In a mower's height adjuster, a carriage slides on two upright 8 mm rods while a screw between them turns. This part ties the upper ends together, inside a sealed, dry housing. From the screw's axis the rods stand at ±28 mm, each with an M4 thread in its end; the screw ends in a 6 mm journal that needs a bearing hole. A sensor is held by an M3 screw 3 mm to the side and -16 mm along. Ribs of the housing, at -6, +3 and +12 mm along, come down over the part and hold it sideways in slots 16.2 mm wide. A stump that hits the cutter pushes each rod end sideways with about 90 N. The carriage can run up against it with 200 N, close round the rods. One per mower, 60,000 a year.

All the interfaces lie in one plane, so a flat plate does the job, and a progressive die makes it in one pass. The housing is dry, so galvanised strip with bare cut edges is enough.

The plate is 16 mm wide, 0.2 mm less than the slots, and 72 mm long, which leaves 8 mm beyond each rod's centre. It is 3 mm thick. A knock bends it in its own plane between rod and nearest rib: 90 N x 22 mm on a section 16 mm deep and 3 mm thick gives about 15 MPa. The carriage's push lands round the rods, where the screws hold, and hardly bends the plate.

The rod holes are 4.4 mm, so the rods can find their line before the M4 screws are tightened. The journal turns in a 6.3 mm hole. The sensor's M3 thread is drilled and tapped after stamping.

The part in CadQuery (millimetres):

```python
"""Lift bridge. The screw's axis stands at x = -76, y = -33; x runs to the side, y along the plate, and the underside lies at z = 0."""

import cadquery as cq

pivot = (-117, -33)
lift_x = -76
rod_spread = 28
lift_plate_t = 3
rod_spots, lead_screw_at = [(lift_x, pivot[1] + s * rod_spread) for s in (-1, 1)], (lift_x, pivot[1])
lift_sensor_at = (lift_x + 3, pivot[1] - 16)

bridge = (
    cq.Workplane("XY")
    .moveTo(*lead_screw_at)
    .rect(2 * 8, 2 * (rod_spread + 8))
    .extrude(lift_plate_t)
    .edges("|Z")
    .fillet(4)
    .faces(">Z")
    .workplane(origin=(0, 0, 0))
    .pushPoints(rod_spots)
    .hole(4.4)
    .pushPoints([lead_screw_at])
    .hole(6.3)
    .pushPoints([lift_sensor_at])
    .hole(3)
)

result = bridge
```
